This is the front bar of an instrument's laser arm, which weighs 21 N with its centre 245 mm from the pivot and swings between 45 and 80° off the vertical. It turns on an 8 × 16 × 5 mm bearing whose thin ring must not be squeezed hard; another arm's bar crosses it at the pivot within the same 30 mm of depth and fills the rear 14.5 mm there, its tail sweeping a radius of about 20 mm. Along the bar from the pivot, the back takes a link pin (8 mm spigot, M4) at 155 mm, pulling with up to 40 N, and a cross beam (M5 at 201.5 and 218.5, 4 mm dowel at 210); the front takes the optics plate (M5 at 133 and 183, dowels at 143 and 171). Two a year.

The bar must bend little and share its depth with another at the pivot. It is milled from 6061-T6, 30 mm thick and 20 mm wide; the width leaves 2 mm beside the 16 mm bearing. At the link pin it carries about 21 × (245 − 155) = 1,900 N mm, only 1 MPa. The slope there is about 0.004°.

For 28 mm from the pivot only the front 14.5 mm remain, which leaves 1 mm between the bars and room for the other's tail. The bearing's seat is 5 mm deep, with a 13.5 mm hole beyond it that clears the inner ring.

A 1 mm slit and an M3 screw pinch the ring. The slit stays open, so the screw bears on the ring with no stop, and only its setting keeps the ring from being crushed. It is set to 0.1 N m with thread locker, which pulls with about 100 / (0.2 × 3) = 170 N; an M3 screw's usual 1 N m would pull ten times as hard. Bearing and pin seats are bored from the same side, which holds their 155 mm distance.

The model, in CadQuery:

```python
"""Laser bar. Origin on the pivot's axis, in the back face; X runs along the bar, Z toward its front."""

import cadquery as cq

PITCH = {3: 0.5, 4: 0.7, 5: 0.8, 8: 1.25}
CLEARANCE = {3: 3.4, 4: 4.5, 5: 5.5, 8: 9}
COUNTERBORE = {3: 6.5, 4: 8, 5: 9.5}
POINT = 0.3  # a 118 degree drill's point, in diameters
DOWEL, DOWEL_L, PRESS, SLIP = 4, 12, -0.02, 0.02  # ISO 2338 pins in holes reamed under or over size
CRANK = 155
JOURNAL = 8
BEARING_D = 16
BEARING_W = 5
RING_GAP = 13.5
PIN_SPIGOT = 2
BAR_W = 20
FRONT_T = 30
BAR_TAIL, BAR_L, BAR_CORNER, LAP_L, LAP_GAP, SLIT, PINCH_AT = 17, 225, 4, 28, 1, 1, -12.5
PINCH_UP = 3.5
BEAM_AT = 210
BEAM_SINK = 10
BEAM_SCREWS = [(BEAM_AT - 8.5, 0), (BEAM_AT + 8.5, 0)]
ARM_SCREWS, ARM_DOWELS, ARM_SINK = [(133, 0), (183, 0)], [(143, 0), (171, 0)], 7


def spun(outline):
    """A cutter from (radius, depth) corners, with its mouth at the origin and its depth along +Z."""
    return cq.Workplane("XZ").polyline([(0, 0), *outline]).close().revolve(360, (0, 0), (0, 1))


def tapped(m, depth):
    """A thread at its major diameter; under it the tap drill runs on for two pitches."""
    core, deep = round(m - PITCH[m] + 0.001, 1), depth + 2 * PITCH[m]
    return spun([(m / 2, 0), (m / 2, depth), (core / 2, depth), (core / 2, deep), (0, deep + POINT * core)])


def reamed(d, depth):
    """An H7 hole with a 0.3 lead-in; under it the pilot drill runs on for 1."""
    core, deep = round(d - 0.2, 1), depth + 1
    return spun([(d / 2 + 0.3, 0), (d / 2, 0.3), (d / 2, depth), (core / 2, depth), (core / 2, deep), (0, deep + POINT * core)])


def bored(d, depth, lead=0.4):
    """An H7 seat with a lead-in and a flat shoulder."""
    return spun([(d / 2 + lead, 0), (d / 2, lead), (d / 2, depth), (0, depth)])


lap = (FRONT_T + LAP_GAP) / 2
pinch_height = lap + PINCH_UP  # height of the root's pinch screw, beside the bearing

front = cq.Plane(origin=(0, 0, FRONT_T), xDir=(1, 0, 0), normal=(0, 0, 1))
back = cq.Plane(origin=(0, 0, 0), xDir=(1, 0, 0), normal=(0, 0, -1))
pinch = cq.Workplane("XZ", origin=(PINCH_AT, 0, pinch_height))

# A bar with its halved, slit root
bar = (
    cq.Workplane("XY", origin=(-BAR_TAIL, 0, 0))
    .box(BAR_TAIL + BAR_L, BAR_W, FRONT_T, centered=(False, True, False))
    .edges("|Z and <X")
    .chamfer(BAR_CORNER / 4)
    .cut(cq.Workplane("XY", origin=(-BAR_TAIL, 0, 0)).box(BAR_TAIL + LAP_L, BAR_W, lap, centered=(False, True, False)))
    .cut(bored(BEARING_D, BEARING_W, lead=0.3).translate((0, 0, lap)))
    .cut(cq.Workplane("XY").circle(RING_GAP / 2).extrude(FRONT_T))
    .cut(cq.Workplane("XY", origin=(-BAR_TAIL, 0, 0)).box(BAR_TAIL, SLIT, FRONT_T, centered=(False, True, False)))
    .cut(pinch.circle(CLEARANCE[3] / 2).extrude(BAR_W / 2))
    .cut(pinch.circle(3 / 2).extrude(-BAR_W / 2))
)

# The crank pin's seat and thread
bar = bar.cut(bored(JOURNAL + SLIP, PIN_SPIGOT + 0.5, lead=0.3).translate((CRANK, 0, 0)))
bar = bar.cut(tapped(4, 11).translate((CRANK, 0, PIN_SPIGOT + 0.5)))

# The arm's screws and dowels
bar = (
    bar.copyWorkplane(cq.Workplane(back))
    .pushPoints(ARM_SCREWS)
    .cboreHole(CLEARANCE[5], COUNTERBORE[5], ARM_SINK)
)
for x, y in ARM_DOWELS:
    dowel = reamed(DOWEL + PRESS, DOWEL_L / 2).rotate((0, 0, 0), (1, 0, 0), 180)
    bar = bar.cut(dowel.translate((x, y, FRONT_T)))

# The beam's screws and dowel
bar = (
    bar.copyWorkplane(cq.Workplane(front))
    .pushPoints(BEAM_SCREWS)
    .cboreHole(CLEARANCE[5], COUNTERBORE[5], BEAM_SINK)
)
bar = bar.cut(reamed(DOWEL + SLIP, 7).translate((BEAM_AT, 0, 0)))

result = bar
```
